Needed: the fixed iron of a holding magnet in a 400 V, 50 Hz no-volt release. Datum: midway between its two pole faces, z going back from them.

- Armature: 8.4 mm wide, 24.2 mm long, lands flat on both poles with up to 100 N.
- Coil: 19,000 turns on a bobbin with a 9.1 x 9.2 mm bore, centred at y +7.8, from z 4 to 21. Its flange reaches y -3.05.
- Plastic base: two openings, 8.7 x 8.7 mm, at y ±7.8, z 2 to 4. Behind them two cheeks, 8.7 mm apart, hold a 2 mm cross pin at y -8.3, z 25.55.
- Two copper shading rings, 1.5 mm square in section with an opening of 8.7 x 5.3 mm, one round part of each pole, 0.3 mm below its face. They are fixed by staking.
- Springs pull the armature off with 26 N; it must hold through the whole cycle.
- 50,000 a year.

The coil sits on one leg, so a U is enough. The legs are 8.5 mm long in section and 15.6 mm apart at their centres, which leaves 0.5 mm between the bobbin's flange and the free leg. With 8.4 mm of stack the leg has 71.4 mm². At 400 V the flux is at most 400 / (4.44 x 50 x 19,000 x 71.4e-6) = 1.33 T, within reach of electrical steel.

I stamp the laminations from M270-35A and interlock them in the die. Every feature runs straight through the stack: slots, undercuts and pin hole all come from one outline, with no machining but the poles. Both are ground in one pass, so the armature meets them in one plane.

Each pole has a slot 1.6 mm wide and 1.8 mm deep. It leaves 5.2 mm inside the ring and 1.7 mm outside, and the two parts pull at different times. One side of the slot is undercut by 0.4 mm, where the staked copper locks.

The part in OpenSCAD (millimetres):

```openscad
// Magnet core. The pole faces lie at z = 26 here, so every z is 26 more than from the datum between them.
// At the trough of the cycle its ground poles hold 40 N, and 34 N at 340 V, against 26 N of springs; they let go near 250 V.

$fn = 96;

STROKE = 4;
BASE_BACK = 30;
LEG = 8.5;
STACK = 8.4;
LEG_Y = 7.8;
COIL_L = 17;
ARMATURE_FACE = 22;
POLE_FACE = ARMATURE_FACE + STROKE;
YOKE = BASE_BACK + COIL_L + 0.3;
CORE_PIN = 2;
CORE_PIN_AT = [-LEG_Y - 0.5, YOKE + LEG / 2];
SHADE_T = 1.5;
SHADE_WEB = 1.5;
SHADE_SPAN = 5.2;
STAKE = 0.4;
SHADE_Y = LEG_Y - (LEG - SHADE_SPAN) / 2;
SHADE_Z = POLE_FACE + 0.3;
eps = 0.01;

// Rectangle centred on y, from z0 to z1.
module block(w, z0, z1, y = 0) {
    translate([y - w / 2, z0]) square([w, z1 - z0]);
}

// Outline of the laminations, with y to the right and z up.
module lamination() {
    side = SHADE_Y + SHADE_SPAN / 2;
    difference() {
        union() {
            block(2 * LEG_Y + LEG, YOKE, YOKE + LEG);
            for (j = [-1, 1])
                block(LEG, POLE_FACE, YOKE + LEG / 2, j * LEG_Y);
        }
        for (j = [-1, 1]) {  // slots of the shading rings, undercut for the stake
            block(SHADE_WEB + 0.1, POLE_FACE - eps, SHADE_Z + SHADE_T, j * (side + (SHADE_WEB + 0.1) / 2));
            block(2 * STAKE, SHADE_Z + 0.5, SHADE_Z + SHADE_T, j * side);
        }
        translate(CORE_PIN_AT) circle(d = CORE_PIN);
    }
}

module core() {
    rotate([90, 0, 90])
        linear_extrude(height = STACK, center = true)
            lamination();
}

core();
```
